- Job: the pressure tube of a double-acting air cylinder. A piston slides in it, and a cap closes each end.
- Length between the cap faces: 133 mm. Bore: 63 H8, smooth enough for a rubber seal at 800 mm/s.
- Each cap enters by a 62.94 mm spigot, 6.2 mm long. Its O-ring groove begins 2.5 mm from the barrel's end face.
- Seals measure up to 64 mm across before they enter.
- Four M8 bolts at each end, on a 56.5 mm square about the bore, reach 18 mm past the end face. Each is tightened to about 6,250 N.
- Pressure 1.0 MPa, proof 1.5 MPa, -20 to 70 °C.
- Magnetic switches are clamped outside and must sense a magnet in the piston.
- Room: 85 mm square. Keep it light.
- 20,000 a year.

The bolts, the switches and the bore all ask for the same constant section, so this is an extrusion. Aluminium 6063-T6 extrudes well, is light and lets the magnet's field through.

The tube is 68 mm outside. Its 2.5 mm wall sees 1.0 × 63 / 5 = 12.6 MPa of hoop stress, or 19 MPa at proof. Four round-topped lobes, 13 mm wide, leave 2.5 mm of metal outside each M8 thread and give the switches something to clamp on.

The lobe holes are extruded at 6 mm, then drilled to 6.8 mm from each end, so that the threads lie true to the bore. They are threaded 21 mm deep for the 18 mm reach.

Each mouth opens at 20 degrees to 64.7 mm, wider than the seals. This lead-in ends at 2.3 mm, just before the cap's O-ring. The bore is honed, hard anodised and polished against wear.

The model, in CadQuery:

```python
"""Barrel."""

import math
import cadquery as cq

BORE = 63
STROKE = 100
BODY_L = 94 + STROKE  # across the caps' outer faces
EDGE_BREAK = 0.3
LEAD_ANGLE = 20
BORE_LEAD_L = 2.3
CAP_T = 30.5
BOLT_SQUARE = 56.5  # mounting pattern, ISO 15552 and JIS, 63 bore
TUBE_D, LOBE_W, LOBE_FILLET = 68, 13, 1.5
BARREL_L = BODY_L - 2 * CAP_T
LOBE_HOLE_D, LOBE_DRILL_L, LOBE_THREAD_L = 6, 24, 21  # extruded small, then drilled true to the bore
BOLT_D = 8
BOLT_CORE_D = 6.8


def tan(degrees):
    return math.tan(math.radians(degrees))


BORE_LEAD = BORE_LEAD_L * tan(LEAD_ANGLE)
LOBE_R = BOLT_SQUARE / math.sqrt(2)


def barrel_blank():
    blank = cq.Workplane("XY").circle(TUBE_D / 2).extrude(BARREL_L)
    for angle in (45, 135):
        blank = blank.union(cq.Workplane("XY").slot2D(2 * LOBE_R + LOBE_W, LOBE_W, angle).extrude(BARREL_L))
    return (
        blank.edges("|Z")
        .filter(lambda e: abs(math.hypot(e.Center().x, e.Center().y) - TUBE_D / 2) < 0.01 and abs(e.Center().y) > LOBE_W)
        .fillet(LOBE_FILLET)
    )


barrel = (
    barrel_blank()
    .faces(">Z").workplane(origin=(0, 0, 0))
    .rarray(BOLT_SQUARE, BOLT_SQUARE, 2, 2)
    .hole(LOBE_HOLE_D)
)
for end in ("<Z", ">Z"):
    barrel = (
        barrel.faces(end).workplane(origin=(0, 0, 0))
        .cskHole(BORE, BORE + 2 * BORE_LEAD, 2 * LEAD_ANGLE)
        .faces(end).workplane(origin=(0, 0, 0))
        .rarray(BOLT_SQUARE, BOLT_SQUARE, 2, 2)
        .hole(BOLT_CORE_D, LOBE_DRILL_L)
        .faces(end).workplane(origin=(0, 0, 0))
        .rarray(BOLT_SQUARE, BOLT_SQUARE, 2, 2)
        .cskHole(BOLT_D, BOLT_D + 2 * EDGE_BREAK, 90, LOBE_THREAD_L)
    )

result = barrel
```
